The left aileron's servo lies inside the wing and must come out from below without opening the wing. This cover closes the hole and brings the servo with it. Origin: the servo's output axis, where the pushrod's plane crosses it. x runs along the hinge, y aft.

- Wing skin: given curved surface, 1 mm thick. The opening leaves room from x = −62.5 and from y = −23 to 43; towards +x it stays open for the arm.
- Servo: body 20 mm wide, from y = −10.1 to 30.3. Its ears rest on the plane x = −21.6, with holes at y = −14.65 and 34.85, 5 mm above and below the axis, for 2.9 mm screws.
- A frame in the wing offers three bosses, 8 mm below the axis, at (−11.5, 37), (−56, 37) and (−56, −16), for 2.9 × 9.5 mm screws.
- Pushrod force: up to 107 N, fore and aft, 30 mm below the axis at x = 0.
- Rain and sun; 12 a year.

The cover is a curved lid and a servo bracket at once, so it is printed in nylon powder. PA12 takes tapping screws repeatedly, and no tool is needed for a curve that fits only this place.

The lid measures 55 × 65 mm with 4.5 mm corners and leaves a 0.5 mm gap to the skin. It is 1.2 mm thick and follows the wing's surface. Two blocks, 11 mm deep behind the ears' plane, hold the servo by four 2.3 mm holes. Its body hangs freely between them.

Three 8.6 mm posts stand on the frame's bosses, and beams join posts and blocks. They take the tilt from the 107 N into the frame through solid nylon and not through the thin lid. The force acts 22 mm below the posts' feet, which lie 53 mm apart from fore to aft: 107 × 22 / 53 = 44 N on the post at (−56, 37), 23.4 mm from the block, or 1040 N mm. Where the aft beam crosses the servo's ear, it can't start less than 10.3 mm below the axis. If it ran on like that to this post, beam and lid together would be only 2.7 mm thick and see about 145 MPa, even if 20 mm of the lid's width helped; PA12 breaks at about 48 MPa. So from the block to x = −51 the beam starts 2 mm below the axis. It is 4 mm wide and 11 mm deep there, and sees 6 × 1040 / (4 × 11²) = 13 MPa. From there to the post it starts at 9 mm, to pass over the frame's boss, and is 4 mm deep: 44 × 5 = 220 N mm, or about 21 MPa. Each post is counterbored to leave 2 mm under the screw's head, which gives the 9.5 mm screw 7.5 mm of grip in the boss.

The part in CadQuery (millimetres):

```python
"""Left aileron cover. z points down, out of the wing, and x towards the wing's root."""

import math
import cadquery as cq

CHINE = 406  # height of the chine and of the wing's chord plane
PILOT = 2.2
LEAD_Y = -360
PANEL_X = 720
TIP_X = 2480
ROOT_FOIL, TIP_FOIL = (460, 14, 0.25), (265, 10, 0.1)
SURFACE_TAIL = 78
COVE, COVE_HALF = 6, 11.4  # where the fixed skin ends ahead of the hinge, and its half thickness there
END_PLAY = 1
ROOT_BLOCK_W = 26
MIDDLE_BLOCK_W = 30
WING_PANEL = 279.5
WING_PANELS = 3
HORN_T, LINK = 3, 60
BALL_W = 6
SERVO_L = 40.4
SERVO_W = 20
SERVO_AXIS = 10.1
SERVO_HOLES = [(x, y) for x in (-34.85, 14.65) for y in (-5, 5)]
ARM_TOP = 18.6
COVER_AT = (-34.5, 10)
COVER = (55, 65)
COVER_R = 4.5
COVER_T = 1.2
COVER_SCREWS = [(-11.5, 37), (-56, 37), (-56, -16)]
COVER_SEAT = (8, 10)
POST_D = 8.6
TRAIL_Y = LEAD_Y + ROOT_FOIL[0]
SWEEP = math.degrees(math.atan2(ROOT_FOIL[0] - TIP_FOIL[0], TIP_X - PANEL_X))
WING_SURFACE = WING_PANELS * WING_PANEL
FLAP_AT = ROOT_BLOCK_W + END_PLAY
MIDDLE_BLOCK_AT = FLAP_AT + HORN_T + WING_SURFACE + END_PLAY
AILERON_AT = MIDDLE_BLOCK_AT + MIDDLE_BLOCK_W + END_PLAY


def foil_height(section, along, side):
    """Height of an aerofoil's upper (1) or lower (-1) face over its chord. All sections are alike at the cove."""
    chord, camber, swell = section
    cove = chord - SURFACE_TAIL - COVE

    def naca(u):
        return 0.2969 * math.sqrt(u) - 0.123 * u - 0.3516 * u**2 + 0.2843 * u**3 - 0.1015 * u**4

    rest = max(1 - along / cove, 0)
    half = COVE_HALF * naca(along / chord) / naca(cove / chord) * (1 + swell * rest)
    return side * half + camber * 6.75 * along / cove * rest**2


def foil_line(section, side, inset=0.0):
    """Points of that face from the leading edge to the cove, set in by inset."""
    end = section[0] - SURFACE_TAIL - COVE
    points = [(inset, 0)]
    for k in range(1, 19):
        along = end * (k / 18) ** 2
        slope = (foil_height(section, along + 0.01, side) - foil_height(section, along - 0.01, side)) / 0.02
        step = side * inset / math.hypot(1, slope)
        points.append((along + step * slope, foil_height(section, along, side) - step))
    return points


WING_HINGE = cq.Location((PANEL_X, TRAIL_Y - SURFACE_TAIL, CHINE)) * cq.Location((0, 0, 0), (0, 0, 1), -SWEEP)
FLIP = cq.Location((0, 0, 0), (0, 1, 0), 180)
BAY = WING_HINGE * cq.Location((AILERON_AT - BALL_W / 2, 0, 0)) * FLIP * cq.Location((0, -LINK, 0))
EARS_X = -BALL_W / 2 - ARM_TOP  # from the pushrod's plane to the face that the servo's ears lie on
ON_EARS = cq.Plane(origin=(EARS_X, 0, 0), xDir=(0, -1, 0), normal=(1, 0, 0))


def panel_wire(x, section, inset):
    points = foil_line(section, 1, inset)[::-1] + foil_line(section, -1, inset)[1:]
    outline = cq.Workplane("YZ", origin=(x, LEAD_Y, CHINE))
    return outline.spline(points, parameters=[float(i) for i in range(len(points))]).close().val()


def wing_body(inset):
    """The outer panel as far as the cove, seen from the servo's bay."""
    wires = [panel_wire(PANEL_X, ROOT_FOIL, inset), panel_wire(TIP_X, TIP_FOIL, inset)]
    return cq.Solid.makeLoft(wires, True).moved(BAY.inverse)


foot, seat = COVER_SEAT
(near, aft), (far, _), (_, fore) = COVER_SCREWS
ends = (-SERVO_AXIS - 0.3, SERVO_L - SERVO_AXIS + 0.3)
# From x, to x, from y, to y, and the height at which it starts: a block under each ear, and a beam to the posts
blocks = [
    (EARS_X - 11, EARS_X, ends[0] - 8.5, ends[0], -SERVO_W / 2),
    (EARS_X - 11, EARS_X, ends[1], ends[1] + 8.5, -SERVO_W / 2),
    (far, EARS_X - 1, fore - 2, fore + 4, foot + 1),
    (far, near, aft - 3, aft + 1, seat + 0.3),
]
# Between its block and the far post the aft beam is deeper, with a step that passes over the frame's boss
blocks += [(far, EARS_X - 1, aft - 3, aft + 1, foot + 1), (far + 5, EARS_X - 1, aft - 3, aft + 1, 2)]

cover = (
    cq.Workplane(origin=(*COVER_AT, 0))
    .box(*COVER, 40, centered=(True, True, False))
    .edges("|Z")
    .fillet(COVER_R)
    .cut(wing_body(COVER_T))
)
for x0, x1, y0, y1, z in blocks:
    cover = cover.union(cq.Workplane(origin=(x0, y0, z)).box(x1 - x0, y1 - y0, 40 - z, centered=False))

at_foot = cq.Workplane(origin=(0, 0, foot)).pushPoints(COVER_SCREWS)
at_seat = cq.Workplane(origin=(0, 0, seat)).pushPoints(COVER_SCREWS)
cover = (
    cover.union(at_foot.circle(POST_D / 2).extrude(40 - foot))
    .intersect(wing_body(0))
    .cut(at_foot.circle(1.6).extrude(30))
    .cut(at_seat.circle(3.1).extrude(30))
    .cut(cq.Workplane(ON_EARS).pushPoints(SERVO_HOLES).circle(PILOT / 2 + 0.05).extrude(-11))
)

result = cover
```
